In a switch's snap mechanism, a pair of links joins the knee to the crank on the crossbar. Design the link; 3,000 are needed a year.

All in mm:

- Knee pin: 5.9, turns in the link.
- Crank pin: 6, 29.7 from the knee pin; the link must hold it fast.
- Crossbar: during the swing its 24 mm round neck passes beside the link. Its axis comes within 17.7 of the line between the pins, 9 from the crank pin.
- Spring seat: at OFF it stands 7.8 from the knee pin's axis.
- Buffer: at ON the knee end must land on a rubber face that lies 5.8 from the line between the pins.
- Sideways room: 7 from the crank's face. The neck keeps its 24 mm for only 4.1 of that, then widens.
- Load: an estimated 1.3 kN along each link as the snap is stopped.
- It gets no service in 20 years.

The link is a 3 mm plate with a 12 mm eye at each end. Under the load the weakest place is across an eye: 1,300 / ((12 − 6) × 3) = 72 MPa, low for 42CrMo4. The estimated load leaves reason for that margin.

The press fit strains the crank pin's eye far more. With 0.03 mm on 6 mm, the pin presses on the bore with 210,000 × 0.03 / 6 × (1 − (6 / 12)²) / 2 = 390 MPa, which pulls the steel round it with about 660 MPa. So the link must be quenched and tempered, to a yield point of 900 MPa. The skin of the bore may still yield, but the whole eye would do so only at a pressure of 900 × ln(12 / 6) = 620 MPa.

Between the eyes it narrows to 10 mm. The crossbar's neck then clears it by 17.7 − 12 − 5 = 0.7 mm. A straight link as wide as its eyes would run 0.3 mm into the neck. Radii of 3 mm join waist and eyes.

The eye at the knee has a second task. Its 6 mm radius presses 0.2 mm into the buffer at ON, so the link rests there without rattling. It still clears the spring seat by 1.8 mm at OFF.

Laser cutting gives the outline, and both holes are reamed: 6 mm for the turning knee pin, 5.97 mm to grip the crank pin. Phosphate holds oil on the running faces.

The model, in FreeCAD:

```python
"""Lower link."""

import math
import FreeCAD as App
import Part
from FreeCAD import Vector

CRANK_R = 20
LINK_EYE = 12
LINK_PIN = 6
UPPER_LINK_L = 46
LINK_PIVOT = (0, 73)
LOWER_LINK_T = 3
LOWER_LINK_WAIST = 10
DOWEL_PRESS = 0.03


def turned(x, y, degrees):
    c, s = math.cos(math.radians(degrees)), math.sin(math.radians(degrees))
    return x * c - y * s, x * s + y * c


def towards(a, b):
    """The direction from a to b, in degrees."""
    return math.degrees(math.atan2(b[1] - a[1], b[0] - a[0]))


def reached(start, length, degrees):
    return tuple(a + b for a, b in zip(start, turned(length, 0, degrees)))


CRANK_ON = (CRANK_R, 0)
KNEE_ON = reached(LINK_PIVOT, UPPER_LINK_L, towards(LINK_PIVOT, CRANK_ON))
LOWER_LINK_L = math.dist(KNEE_ON, CRANK_ON)


def make_lower_link():
    """Its waist passes the crossbar's neck."""
    far_end = Vector(LOWER_LINK_L, 0, 0)
    waist = Part.makeBox(LOWER_LINK_L, LOWER_LINK_WAIST, LOWER_LINK_T, Vector(0, -LOWER_LINK_WAIST / 2, 0))
    eyes = [Part.makeCylinder(LINK_EYE / 2, LOWER_LINK_T, at) for at in (Vector(0, 0, 0), far_end)]
    part = waist.multiFuse(eyes).removeSplitter()

    # the upright edges where the waist meets the eyes
    corners = [
        e for e in part.Edges
        if e.BoundBox.ZLength > LOWER_LINK_T / 2 and 0 < e.CenterOfMass.x < LOWER_LINK_L
    ]
    part = part.makeFillet(LOWER_LINK_T, corners)

    part = part.cut(Part.makeCylinder(LINK_PIN / 2, LOWER_LINK_T))
    part = part.cut(Part.makeCylinder((LINK_PIN - DOWEL_PRESS) / 2, LOWER_LINK_T, far_end))
    return part.removeSplitter()


result = make_lower_link()
Part.show(result)
```
